We need 100 small plates a year to reinforce the middle of a quadcopter's 2 mm plywood frame and to carry its power socket, which is bedded in epoxy. The plate lies flat on the frame, whose edge is 28.2 mm from the centre at the middle of each side and further out on the diagonals.

Four M3 x 10 screws come up through both on a 45 mm square into 6 mm diameter posts with 7 mm of thread. A 16 x 1 mm battery strap passes through at x = ±15.5 mm. Cable ties 2.5 x 1 mm pass down on both sides of the 10.2 mm wide socket, centred at (0, 22), and of a 15 mm wide bundle of splices at (2.5, 13.5). Each corner of the frame is pulled up with 1.6 N, 100 mm from the centre.

Plywood takes epoxy well, weighs about 4 g at this size and is laser-cut with its holes in one pass. At 2 mm it doubles the frame's thickness where holes and slots weaken it. The screws then have 10 - 4 = 6 mm left for the posts' 7 mm of thread, so they pull tight before they bottom.

The plate is 53 mm square. That leaves 4 mm from each screw's centre to the edge, so a 6 mm post stands fully on wood with 1 mm over. It also stays 1.7 mm inside the frame's edge at mid-side, so all of it is backed. Corners have a 4 mm radius.

The screw holes are 3.2 mm. The strap gets two slots of 19 x 2 mm, and each tie a pair of 4.5 x 2 mm slots whose inner edges line up with the sides of what it holds, so it draws down straight.

The part in build123d (millimetres):

```python
"""Deck."""

from build123d import *

PLY = 2
DECK_SIDE = 53
DECK_CORNER_R = 4
POST_PITCH = 45
M3_CLEAR = 3.2
SLOT_W, SLOT_L = 2, 19               # for the strap
PACK_W = 30
STRAP_T = 1
SLOT_X = (PACK_W + STRAP_T) / 2
XT_W = 10.2
XT_H = 5.2
XT_PITCH = 5
SPLICE_D = 5
HARNESS_Y = 13.5
FUSE_X = -XT_PITCH / 2               # behind the plus pin; the minus splice and the plus splice lie beside it
SPLICE_XS = (FUSE_X + 2 * SPLICE_D, FUSE_X + SPLICE_D)   # plus, minus
TIE_W = 2.5
SOCKET_TIE_AT, SOCKET_TIE_GRIP = (0, 22), (XT_W, XT_H)
HARNESS_TIE_AT, HARNESS_TIE_GRIP = (SPLICE_XS[1], HARNESS_Y), (3 * SPLICE_D, SPLICE_D)
POSTS = [(x * POST_PITCH / 2, y * POST_PITCH / 2) for x, y in ((-1, 1), (1, 1), (1, -1), (-1, -1))]


def centre_holes():
    """The standoff holes and the slots for strap and cable ties, which pass through both frame and deck."""
    with BuildSketch() as holes:
        with Locations(*POSTS):
            Circle(M3_CLEAR / 2)
        with GridLocations(2 * SLOT_X, 0, 2, 1):
            SlotOverall(SLOT_L, SLOT_W, rotation=90)
        for place, (width, _) in ((SOCKET_TIE_AT, SOCKET_TIE_GRIP), (HARNESS_TIE_AT, HARNESS_TIE_GRIP)):
            with Locations(place), GridLocations(width + SLOT_W, 0, 2, 1):
                SlotCenterToCenter(TIE_W, SLOT_W, rotation=90)
    return holes.sketch


holes = centre_holes()
with BuildPart() as deck:
    with BuildSketch():
        RectangleRounded(DECK_SIDE, DECK_SIDE, DECK_CORNER_R)
        add(holes, mode=Mode.SUBTRACT)
    extrude(amount=PLY)

result = deck.part
```
